A rotary table's degree ring needs a fixed mark to be read against. The mark sits on the housing beside the ring and is set to zero once the table is assembled.

- Ring: 516 mm across, turning without end. Its ticks, one a degree and 4.5 mm apart, start at an edge 5 mm above the housing's pad and run up a bevel from there.
- Pad: flat, reaching 290 mm from the ring's axis and 68 mm wide.
- The mark must come close to the ticks without ever touching the ring.
- It must shift at least 0.4° either way along the ring, then stay put.
- No load, apart from chips being brushed off. Coolant runs over it.
- One for each table, 30 tables a year.

A pointer is easy to read when it lies level with the scale and close to it. The plate is therefore 5 mm thick, which brings its top to the edge where the ticks start. Its inner edge is an arc of 258.3 mm radius, 0.3 mm outside the ring. An 8 mm vee line runs to that edge and carries straight on into a tick.

For zeroing, two slots 8 mm long and 4.5 mm wide lie across the line, 35 mm apart. With M4 screws they allow 2 mm either way, and at 274 mm from the axis that is 0.4°. At the plate's corners this straight shift takes 0.2 mm of the 0.3 mm gap, and the screws' side play can take 0.25 mm, so the gap is checked as they are tightened.

The plate is 50 mm wide and ends 284 mm from the axis, so it lies wholly on the pad. It is milled from C45 and tumbled to take off the burrs.

CAD program (OpenSCAD, mm):

```openscad
// Index plate.

$fn = 96;

TICK = 0.4;
SEAT = 75;
RING_D = 516;
RING_EDGE = 80;
INDEX_W = 50;
INDEX_OUT = 284;
INDEX_SCREW_R = 274;
INDEX_PITCH = 35;
INDEX_SLOT = [8, 4.5];
INDEX_IN = RING_D / 2 + 0.3;
INDEX_LINE = 8;

module slot(size) {
    hull()
        for (side = [-1, 1])
            translate([side * (size[0] - size[1]) / 2, 0])
                circle(d = size[1]);
}

module plate() {
    difference() {
        linear_extrude(RING_EDGE - SEAT)
            difference() {
                translate([0, -INDEX_W / 2])
                    square([INDEX_OUT, INDEX_W]);
                circle(INDEX_IN, $fn = 720);
                for (side = [-1, 1])
                    translate([INDEX_SCREW_R, side * INDEX_PITCH / 2])
                        rotate(90)
                            slot(INDEX_SLOT);
            }
        translate([INDEX_IN, 0, RING_EDGE - SEAT])  // the zero line
            rotate([45, 0, 0])
                cube([2 * INDEX_LINE, TICK, TICK], center = true);
    }
}

plate();
```
